- Holds the magnetic ring that shows a robot joint's true output angle, on the end of a thin tube.
- Datum: the tube's end face (z = 0); z points out of the tube.
- Tube: 7 mm bore for wires; M9 × 0.5 from z = -5.7 to -2.3, then a plain pilot of 8.47 mm.
- Round it turns a motor shaft with a 14 mm bore, open to z = -1.1. A ball bearing ends at z = -6.0.
- Above z = -1.1 the motor's hub leaves 25.3 mm of width.
- Magnetic ring: 14 × 24.6 × 1.5 mm, bonded. Its reader is at z = 2.6 and needs a 0.6 mm gap; it comes within 7.4 mm of the axis.
- A circuit board lies at z = 5.2.
- A nylon wire guide, 8 mm across and 3 mm long, plugs into the top.
- Hardly loaded. Must unscrew for service.
- 15,000 a year.

Run-out of this ring reads as a false joint angle, so concentricity rules the design. Thread, pilot and ring seat are turned in one chucking. An 8.5 mm bore on the tube's 8.47 mm pilot centres the hub, and the M9 × 0.5 thread only holds it.

The nose is 12.6 mm across and stands inside the motor shaft's 14 mm bore with 0.7 mm all round. It ends 0.9 mm from the ball bearing. A lip stops on the tube's end and sets the ring's seat at z = 0.5, so the reader's gap comes out at 0.6 mm without adjustment.

The flange under the ring is 24 mm across and 1.1 mm thick. Above it a 13.96 mm neck centres the ring and passes the reader by 0.4 mm. Two flats, 13 mm apart, take a spanner. The neck's 8 mm bore receives the wire guide. The load is slight, so 6061 is enough.

The model, in FreeCAD:

```python
"""Output encoder hub. Here z = 0 lies 10.8 below the tube's end face; z points out of the tube."""

import FreeCAD as App
import Part
from FreeCAD import Vector

BOND = 0.04
LEAD_IN = 0.3
TUBE_THREAD = (9, 0.5)  # diameter, pitch
TUBE_BORE = 7
LIP = 0.8
GUIDE_SEAT = 8
HUB_Z = 5.7
OUTPUT_HUB_Z = 10.2
TUBE_TOP = 10.8
MAGNET_Z = 11.3
OUTPUT_HUB_TOP = 14.8
THREAD_TOP, THREAD_CLEAR = 8.5, 0.7  # ends in a pilot of its core size; male and female run on past each other
OUTPUT_HUB_NOSE = 12.6
OUTPUT_HUB_FLATS = 13
MAGNET = 1.5
OUTPUT_RING = (7, 12.3)


def half_section(points):
    """A face in the XZ plane through corners (r, z) or (r, z, chamfer)."""
    corners = [Vector(p[0], 0, p[1]) for p in points]
    outline = []
    for i, p in enumerate(points):
        corner = corners[i]
        if len(p) > 2:
            for neighbour in (corners[i - 1], corners[(i + 1) % len(corners)]):
                outline.append(corner + (neighbour - corner).normalize() * p[2])
        else:
            outline.append(corner)
    return Part.Face(Part.makePolygon(outline + outline[:1]))


def threaded_bore(thread, top):
    """The inside of an encoder hub, from its stop down to its mouth."""
    d, pitch = thread
    core = d - pitch
    end = THREAD_TOP + THREAD_CLEAR
    return [(core / 2, top), (core / 2, end), (d / 2, end), (d / 2, HUB_Z)]


def output_hub_profile():
    pilot, nose, lip = OUTPUT_RING[0] - BOND / 2, OUTPUT_HUB_NOSE / 2, TUBE_TOP + LIP
    return [(nose, HUB_Z, LEAD_IN), (nose, OUTPUT_HUB_Z), (12, OUTPUT_HUB_Z), (12, MAGNET_Z), (pilot, MAGNET_Z), (pilot, OUTPUT_HUB_TOP, LEAD_IN),
            (GUIDE_SEAT / 2, OUTPUT_HUB_TOP, LEAD_IN), (GUIDE_SEAT / 2, lip), (TUBE_BORE / 2, lip), (TUBE_BORE / 2, TUBE_TOP), *threaded_bore(TUBE_THREAD, TUBE_TOP)]


def make_output_hub():
    """Screwed onto the encoder tube by two flats, with 0.3 N m."""
    hub = half_section(output_hub_profile()).revolve(Vector(0, 0, 0), Vector(0, 0, 1), 360)
    flats = [Part.makeBox(2, OUTPUT_HUB_FLATS, OUTPUT_HUB_TOP, Vector(x, -OUTPUT_HUB_FLATS / 2, MAGNET_Z + MAGNET))
             for x in (OUTPUT_HUB_FLATS / 2, -OUTPUT_HUB_FLATS / 2 - 2)]
    return hub.cut(flats)


result = make_output_hub()
Part.show(result)
```
